Two covers close the underside of a mobile robot, and each hangs on four screw points. Design the piece that gives such a point. One design must serve all eight places on the robot, so 2,400 a year.

Measure from the screw's axis and the cover's upper face:
- The screw is an M6 that comes from below and stands 10 mm out of the cover.
- At the front places, the steel floor plate ends 16 mm from the axis. Its top is level with the cover's upper face.
- At the rear places there is no floor. An upright steel bulkhead stands 24 mm from the axis.

A wheel suspension can strike its end stop on the cover. The worst case is a loaded robot with a rear caster over a hole, which pulls each rear screw down with about 4.5 kN. The hall is dry. The covers come off for service, so the thread must last.

The two places differ only in what the lug is fixed to, so its length settles both. From the hole to the root it measures 24 mm. At the rear it butts against the bulkhead and is welded there; at the front the same length laps 8 mm onto the floor plate, enough for a fillet weld.

It is laser-cut from 10 mm S355, which welds well to its neighbours. The thickness matches the screw's 10 mm, so the M6 thread is used in full and no nut is needed above a closed cover.

The lug is 24 mm wide. At the rear root, 4.5 kN × 24 mm on a section of 24 × 10 mm (400 mm³) gives 270 MPa, below S355's yield of 355. The free end reaches 12 mm past the hole and has 6 mm corners. The hole is tapped in a jig before welding, and its thread is plugged while the lug is powder coated with the chassis.

The model, in CadQuery:

```python
"""Cover lug. Its welded end lies toward +y."""

import cadquery as cq

LINK_T = 10
LUG = (24, 36)
LUG_HOLE = 12

lug = (
    cq.Workplane("XY", origin=(0, -LUG_HOLE, 0))
    .box(LUG[0], LUG[1], LINK_T, centered=(True, False, False))
    .edges("|Z and <Y")
    .fillet(6)
    .faces(">Z")
    .workplane(origin=(0, 0, 0))
    .hole(6)
)

result = lug
```
